A servo motor's rear cover carries the shaft's rear bearing and the encoder's mount. z = 0 is its joint with the housing, and z rises toward the encoder.
- Housing: 55 mm bore, 60 mm square with 10 mm open corners. A 1 mm O-ring lies in a step round the bore's mouth, 57.6 mm across and 0.75 mm deep, and seals against this cover's face.
- M3 screws on a 31.5 mm radius: four at 58° and every 90° hold this cover; four at 32° and every 90° pass through from the encoder cap.
- Bearing 28 × 8 mm, z = −7 to 1. It must slide but not creep, under 76 N across and 80 N along from a wave washer 2 mm high behind it.
- Shaft: 12 mm to z = 1.6, then 9 mm.
- Winding resin: ends at z = −4, with a 34.8 mm hole down to z = −7.9.
- Encoder cap: 52 mm bore, 4 mm deep, sealed by a 1 mm O-ring. Its foot is notched through over this cover's own screws, whose heads stand on 1 mm spring washers from z = 4 to 7.
- Encoder plate: lies at z = 7.5, two M2 screws at 22 mm radius, 90° and 270°. Screw heads under it reach down to z = 5.9.
- 60,000 a year, up to about 95 °C.

Bearing seat, two spigots and screw bosses in one thin piece suit a die casting in A380, turned only where it fits something.

The bearing sits in a boss that reaches back inside the resin's hole to z = −7.5, which saves length. Its bore is 28.02 mm, so the ring slides as the shaft grows. An O-ring groove at the bearing's middle, 0.75 mm deep, grips the ring against creep. The bore ends at z = 3, where the wave washer rests, and a 10 mm hole lets the 9 mm shaft through.

The front spigot is 54.97 mm across and 3.8 mm long, so it stops short of the resin. The rear one, 51.97 mm across and 3.5 mm high, carries the cap's O-ring in a groove.

Two bosses rise to z = 7.5 for the encoder's plate. They are turned in the same cut as the rear spigot's end, so the plate lies flat. Shallow notches, 1 mm deep, seat this cover's own screws.

CAD program (CadQuery, mm):

```python
"""Rear shield."""

from math import atan2, cos, degrees, hypot, radians, sin, tan
import cadquery as cq

FRAME = 60
HALF = FRAME / 2
RECESS, RECESS_R, EDGE_R = 10, 5, 1.2          # corner recesses, which clear the mounting screws
STOCK, DRAFT, LEAD_IN = 0.5, 1.5, 0.4          # machining stock and outside draft of the castings; chamfers
SLIP = 0.03
SEAT_FIT = 0.02
M2 = 2
M3_CLEAR = 3.4
TIE_R, BODY_ANGLE, CAP_ANGLE = 31.5, 58, 32    # four body screws and four cap screws, each set like a pinwheel
NOTCH_R = 3.7
GLAND_W = 1.3
GLAND_DEPTH = 0.75
FLANGE_T = 6.5
HOUSING_L = 72.5
STATOR_D = 55
SHIELD_Z, SHIELD_T, SHIELD_NOTCH = FLANGE_T + HOUSING_L, 4, 1
SHIELD_SPIGOT_H, CAP_SPIGOT_H, SHIELD_WEB, SHIELD_BOSS, SHIELD_HOLE = 3.8, 3.5, (2.5, 5.2), -7.5, 10
REAR_BEARING = (12, 17.1, 28, 8)               # 6001
REAR_BEARING_Z = 72
WAVE_GAP = 2
WING_R, WING_ANGLE, WING_BOSS = 22, 90, 6.5    # screws of the encoder's spring plate
CAP_SEAT = 52


def polar(r, angle):
    return r * cos(radians(angle)), r * sin(radians(angle))


def ring_of(r, count, start=0):
    return [polar(r, start + k * 360 / count) for k in range(count)]


def turn_by(point, angle):
    """A point turned about the origin."""
    x, y = point
    return polar(hypot(x, y), degrees(atan2(y, x)) + angle)


def revolved(points):
    """A ring or disc about Z; points are (radius, z)."""
    return cq.Workplane("XZ").polyline(points).close().revolve()


def gland(d, z, way=1):
    """The groove for an O-ring, centred at z, in a spigot of diameter d; in a bore if way is -1."""
    floor, free = d / 2 - way * GLAND_DEPTH, d / 2 + way
    return [(floor, z - GLAND_W / 2), (free, z - GLAND_W / 2), (free, z + GLAND_W / 2), (floor, z + GLAND_W / 2)]


BODY_SCREWS, CAP_SCREWS = ring_of(TIE_R, 4, BODY_ANGLE), ring_of(TIE_R, 4, CAP_ANGLE)
FLAT = HALF - RECESS
OUTSIDE = FRAME * 0.72                         # a radius beyond the cover's corners


def profile(z, inset=0):
    """The outline of the frame at z, with its walls moved in by inset."""
    half, flat, edge_r, recess_r = HALF - inset, FLAT - inset, EDGE_R - inset, RECESS_R + inset
    path = cq.Workplane("XY", origin=(0, 0, z)).moveTo(half, edge_r - flat)
    for angle in (0, 90, 180, 270):
        for start, end in (
            ((half, flat - edge_r), (half - edge_r, flat)),
            ((flat + recess_r, flat), (flat, flat + recess_r)),
            ((flat, half - edge_r), (flat - edge_r, half)),
        ):
            path = path.lineTo(*turn_by(start, angle)).tangentArcPoint(turn_by(end, angle), relative=False)
    return path.close().val()


def notch(z, radius, depth, taper):
    """Seat for the spring washer of the first body screw, open to the flat."""
    x, y = BODY_SCREWS[0]
    foot = radius - depth * tan(radians(taper))
    return (
        cq.Workplane("XY", origin=(x, y + RECESS / 2, z))
        .slot2D(RECESS + 2 * radius, 2 * radius, 90)
        .workplane(offset=-depth)
        .slot2D(RECESS + 2 * foot, 2 * foot, 90)
        .loft(ruled=True)
    )


SHIELD_TOP, WAVE_SEAT = SHIELD_T + CAP_SPIGOT_H, REAR_BEARING_Z + REAR_BEARING[3] + WAVE_GAP - SHIELD_Z
CAP_GLAND_Z, CREEP_GLAND_Z = SHIELD_T + 1.6, REAR_BEARING_Z + REAR_BEARING[3] / 2 - SHIELD_Z
SHIELD_FRONT = [((STATOR_D - SLIP) / 2 - LEAD_IN, -SHIELD_SPIGOT_H), ((STATOR_D - SLIP) / 2, LEAD_IN - SHIELD_SPIGOT_H), ((STATOR_D - SLIP) / 2, 0), (OUTSIDE, 0)]
SHIELD_BACK = [((CAP_SEAT - SLIP) / 2 - LEAD_IN, SHIELD_TOP), ((CAP_SEAT - SLIP) / 2, SHIELD_TOP - LEAD_IN), ((CAP_SEAT - SLIP) / 2, SHIELD_T), (OUTSIDE, SHIELD_T)]
REAR_SEAT = REAR_BEARING[2] + SEAT_FIT         # G7: the rear bearing floats; an O-ring keeps its outer ring from creeping
SHIELD_BORE = [(REAR_SEAT / 2 + LEAD_IN, SHIELD_BOSS), (REAR_SEAT / 2, SHIELD_BOSS + LEAD_IN), (REAR_SEAT / 2, WAVE_SEAT), (SHIELD_HOLE / 2, WAVE_SEAT), (SHIELD_HOLE / 2, SHIELD_WEB[1])]
SHIELD_HUB = [(13.7, SHIELD_BOSS), (16.9, SHIELD_BOSS), (17.4, 2.5, 1), (24.2, 2.5, 1), (24.75, -SHIELD_SPIGOT_H), (27.85, -SHIELD_SPIGOT_H), (28, -0.5), (26.5, -0.5), (26.5, 4.5), (26.35, 8), (23.4, 8), (23.1, 5.2, 0.8),
              (4.7, 5.2), (4.4, 2.5), (13.2, 2.5, 0.8)]  # as cast; corners with a third number are rounded
WINGS = ring_of(WING_R, 2, WING_ANGLE)


def shield_casting():
    height = SHIELD_T + 2 * STOCK
    plate = cq.Solid.makeLoft([profile(-STOCK), profile(height - STOCK, height * tan(radians(DRAFT)))], True)

    hub = cq.Sketch().polygon([p[:2] for p in SHIELD_HUB + SHIELD_HUB[:1]])
    for x, y, *radius in SHIELD_HUB:
        if radius:
            hub = hub.reset().vertices(cq.selectors.NearestToPointSelector((x, y, 0))).fillet(radius[0])
    hub = hub.reset()

    casting = (
        cq.Workplane(obj=plate)
        .cut(cq.Workplane("XY").circle(CAP_SEAT / 2).extrude(2 * SHIELD_T, both=True))
        .union(cq.Workplane("XZ").placeSketch(hub).revolve())
    )
    seat = notch(SHIELD_T + STOCK, NOTCH_R - 0.1, SHIELD_NOTCH + STOCK, 5)
    for angle in (0, 90, 180, 270):
        casting = casting.cut(seat.rotate((0, 0, 0), (0, 0, 1), angle))
    for x, y in WINGS:
        casting = casting.union(
            cq.Workplane(obj=cq.Solid.makeCone(
                WING_BOSS / 2 + 0.2, WING_BOSS / 2, SHIELD_TOP + STOCK - SHIELD_WEB[1], cq.Vector(x, y, SHIELD_WEB[1])
            ))
        )
    return casting


part = (
    shield_casting()
    .cut(revolved([(SHIELD_FRONT[0][0], SHIELD_BOSS), *SHIELD_FRONT, (OUTSIDE, SHIELD_BOSS)]))
    .cut(revolved([(0, SHIELD_TOP + 1), (0, SHIELD_TOP), *SHIELD_BACK, (OUTSIDE, SHIELD_TOP + 1)]))
    .cut(revolved([(0, SHIELD_BOSS), *SHIELD_BORE, (0, SHIELD_WEB[1])]))
    .cut(revolved(gland(CAP_SEAT, CAP_GLAND_Z)))
    .cut(revolved(gland(REAR_BEARING[2], CREEP_GLAND_Z, -1)))
)

result = (
    part.copyWorkplane(cq.Workplane("XY", origin=(0, 0, SHIELD_TOP)))
    .pushPoints(BODY_SCREWS + CAP_SCREWS)
    .hole(M3_CLEAR)
    .pushPoints(WINGS)
    .hole(M2)
)
```
